The sensor arm links a small stand to the upright that holds a pod sensor, and must keep that sensor's light beam in place. Sizes are for the robot lying on its foot, from the stand's outer face and top edge.

- Stand: a plate 40 mm wide and 3 mm thick. The arm is fixed permanently to its face, flush with its top edge.
- Upright: a sheet channel, 40 mm wide inside. Its web spans 85 to 86.5 mm out and stands on the arm. Its sides lap down outside the arm and take one M3 screw each, 96.5 mm out and 1.7 mm below the arm's top.
- Above: the robot's folded elbow passes 6.5 mm over the top.
- Below: 54 mm to the mounting face, and a Ø5.2 cable must pass.
- Beyond the web: the sensor's amplifier, 31.5 mm wide, hangs between the arm's sides from 86.5 to 96.5 mm out and reaches 3 mm below the arm's top. The cable leaves it downward.

It carries about 0.2 kg and the odd knock during cleaning. Cleanroom; 150 a year.

Knocks can come from any side, so the arm needs stiffness in bending both ways but little strength. A channel gives that from thin sheet: 1.52 mm of 304, laser cut and bent, 40 mm wide with 24 mm sides. Twist is its soft side: a knock of 20 N across the upright at the height of the beam, 108 mm above the top, is 2160 N mm, which turns 85 mm of this channel by up to 1.4° and moves the beam by up to 2.7 mm. The shear is only some 33 MPa, so it springs back. The open side faces down, so the top is smooth to wipe, and 30 mm is left between the sides and the mounting face for the cable.

The top ends at 86.5 mm, under the upright's web, which leaves the amplifier and its cable 37 mm between the sides. The sides run on to 104.5 mm and rise 3 mm above the top as ears, so that the M3 screws, only 1.7 mm below the top, have metal round them. The ears are tapped: 1.52 mm holds three turns of M3, enough to locate the upright while it is welded. A 2 mm gap between the end of the top and each ear lets the bend finish cleanly. The welded bracket is polished as a whole.

CAD program (CadQuery, mm):

```python
"""Sensor arm."""

import cadquery as cq

SHEET_T = 1.52
CORNER = 5
ARM_W = 40
ARM_H = 24
ARM_END = 133.5
STAND_X = 26
STAND_T = 3.04
ARM_X = STAND_X + STAND_T
WEB_X = 114
RELIEF = 2
EAR_H, EAR_BOLT = 3, (11.5, -1.7)  # the screw, from the web and the arm's top
SHELF_X = WEB_X + SHEET_T


def channel(length, w, h, t):
    """A sheet channel along x, its back on top at z = 0."""
    base = cq.Workplane("XY", origin=(0, 0, -h))
    outer = base.box(length, w, h, centered=(False, True, False)).edges("|X and >Z").fillet(2 * t)
    inner = base.box(length, w - 2 * t, h - t, centered=(False, True, False)).edges("|X and >Z").fillet(t)
    return outer.cut(inner)


ARM_L, ARM_TOP_L = ARM_END - ARM_X, SHELF_X - ARM_X
ARM_BOLT = (WEB_X - ARM_X + EAR_BOLT[0], EAR_BOLT[1])


def arm_wall():
    """A side wall below its bend, with the ear for the upright."""
    bend = -2 * SHEET_T
    return [(0, bend), (0, -ARM_H), (ARM_L - CORNER, -ARM_H), (ARM_L, CORNER - ARM_H), (ARM_L, EAR_H), (ARM_TOP_L + RELIEF, EAR_H),
            (ARM_TOP_L + RELIEF, bend - 1), (ARM_TOP_L, bend - 1), (ARM_TOP_L, bend)]


arm = channel(ARM_TOP_L, ARM_W, ARM_H, SHEET_T)
for y in (ARM_W / 2 - SHEET_T, -ARM_W / 2):
    arm = arm.union(cq.Workplane("XZ").workplane(offset=y).polyline(arm_wall()).close().extrude(SHEET_T))
arm = arm.cut(cq.Workplane("XZ", origin=(0, ARM_W / 2, 0)).moveTo(*ARM_BOLT).circle(3 / 2).extrude(ARM_W))

result = arm
```
